This is the main deck of a small quadcopter, 300 a year: it closes the clamp over four 5 mm arms and carries the electronics behind and above them. From the craft's centre, M3 screws come up through the arms 18.7 mm out and 7 mm fore and aft and must find their thread here; M3 posts stand 12.5 mm out at 25 mm ahead, 14.5 mm out at 25 mm behind and 12.5 mm out at 82 mm behind, and the flight boards use M3 on a centred 30.5 mm square. A video transmitter with M2 screws on a 20 mm square is centred 49.75 mm behind, between two supports with 2.7 mm pegs 15 mm out and 15.25 mm fore and aft of that point, and plugging in the battery presses 60 N down 72 mm behind the centre, on a lid that is screwed to the posts.

The deck is one flat part with many holes, so I rout it from 2.5 mm phenolic laminate. It is 47.6 mm wide over the arms and runs back to 86.3 mm, just past the rear posts.

The arm screws need threads, and laminate holds a tapped M3 badly, so four 4.2 mm holes take knurled press nuts. Screw holes are 3.2 mm for M3 and 2.2 mm for M2; the pegs get 3 mm.

Behind the arms the plate narrows to 27.6 mm, with an 8.4 mm slot down the middle. Its weakest line is 44.5 mm back, where two spare 2.2 mm holes leave 14.8 mm. The plug sits in the lid, 47 mm along the 57 mm from the middle posts to the rear ones, so the rear posts bring 60 x 47/57 = 49.5 N down on the deck, 37.5 mm behind that line. 1,856 N mm on 14.8 x 2.5²/6 = 15.4 mm³ is 120 MPa if the lid only rests on its posts, and 60 MPa if its own stiffness takes half. The first is about what phenolic breaks at and the second is high for daily use, so the deck needs a test.

CAD program (CadQuery, mm):

```python
"""Middle plate."""

import math
import cadquery as cq

PLATE_T = 2.5
M2_HOLE = 2.2
M3_HOLE = 3.2
PRESS_NUT_HOLE = 4.2
POST_X = 12.5
FRONT_POST, MID_POST, REAR_POST = (POST_X, -25), (14.5, 25), (POST_X, 82)
ROOT_SCREW = (18.7, 7)
STACK = 30.5  # standard square of a 30 mm flight stack
STACK_SCREW = (STACK / 2, STACK / 2)
BAY_Y, VTX_PITCH = 49.75, 20  # standard 20 mm square of a video transmitter
PEG_X = 15
PEG_HOLE = 3
MIDDLE_HALF = [(16, -29.5, 3), (17.5, -22, 5), (23.8, -13, 5), (23.8, 13, 5), (18.2, 21, 5), (17.5, 30, 2), (18.6, 33, 2), (18.6, 36.5, 2), (13.8, 41, 6),
               (13.8, 57, 6), (18.2, 61.3, 1.5), (18.2, 69, 8), (16.2, 79, 8), (15.6, 86.3, 2), (8.8, 86.3, 1.5), (8.2, 81.3, 2), (4, 80.5, 2), (2, 78.2, 2)]
DECK_WINDOW_HALF = [(8, -11, 3), (8, 11, 3), (5.5, 13.5, 3), (5.5, 22, 2)]
LEAD_SLOT_HALF = [(4.2, 33, 1.2), (4.2, 55.3, 1.2)]
REAR_SLOT = [(3, 59.5, 1.1), (6, 59.5, 1.1), (9.6, 70, 3), (9, 75, 1.1), (3, 74, 1.1)]
DECK_SPARE = (7.2, 44.5)


def profile(corners):
    """A closed outline through corners, each rounded to its radius."""
    spots = []
    for before, (x, y, r), after in zip(corners[-1:] + corners, corners, corners[1:] + corners[:1]):
        p = cq.Vector(x, y)
        a, b = (cq.Vector(*before[:2]) - p).normalized(), (cq.Vector(*after[:2]) - p).normalized()
        half = a.getAngle(b) / 2
        back = r / math.tan(half)
        spots.append((p + a * back, p + (a + b).normalized() * (r / math.sin(half) - r), p + b * back))
    last = spots[-1][2]
    outline = cq.Workplane("XY").moveTo(last.x, last.y)
    for start, middle, end in spots:
        outline = outline.lineTo(start.x, start.y).threePointArc((middle.x, middle.y), (end.x, end.y))
    return outline.close()


def flipped(corners, sx=-1, sy=1):
    return [(sx * x, sy * y, *rest) for x, y, *rest in corners]


def whole(half):
    """An outline that is symmetric about the y axis."""
    return half + flipped([c for c in half[::-1] if c[0]])


def pair(*spots):
    return [(s * x, y) for x, y in spots for s in (1, -1)]


def four(x, y):
    return pair((x, y), (x, -y))


VTX_SCREWS = [(x, BAY_Y + y) for x, y in four(VTX_PITCH / 2, VTX_PITCH / 2)]
PEGS = [(x, BAY_Y + y) for x, y in four(PEG_X, STACK / 2)]
MIDDLE_PLATE = (whole(MIDDLE_HALF), [whole(DECK_WINDOW_HALF), whole(LEAD_SLOT_HALF), REAR_SLOT, flipped(REAR_SLOT)],
                {M3_HOLE: pair(FRONT_POST, MID_POST, REAR_POST) + four(*STACK_SCREW), PRESS_NUT_HOLE: four(*ROOT_SCREW), PEG_HOLE: PEGS,
                 M2_HOLE: VTX_SCREWS + pair(DECK_SPARE)}, PLATE_T)


def flat_piece(outline, windows, holes, thickness):
    plate = profile(outline).extrude(thickness)
    for w in windows:
        plate = plate.cut(profile(w).extrude(thickness))
    for d, spots in holes.items():
        plate = plate.faces(">Z").workplane(origin=(0, 0, 0)).pushPoints(spots).hole(d)
    return plate


result = flat_piece(*MIDDLE_PLATE)
```
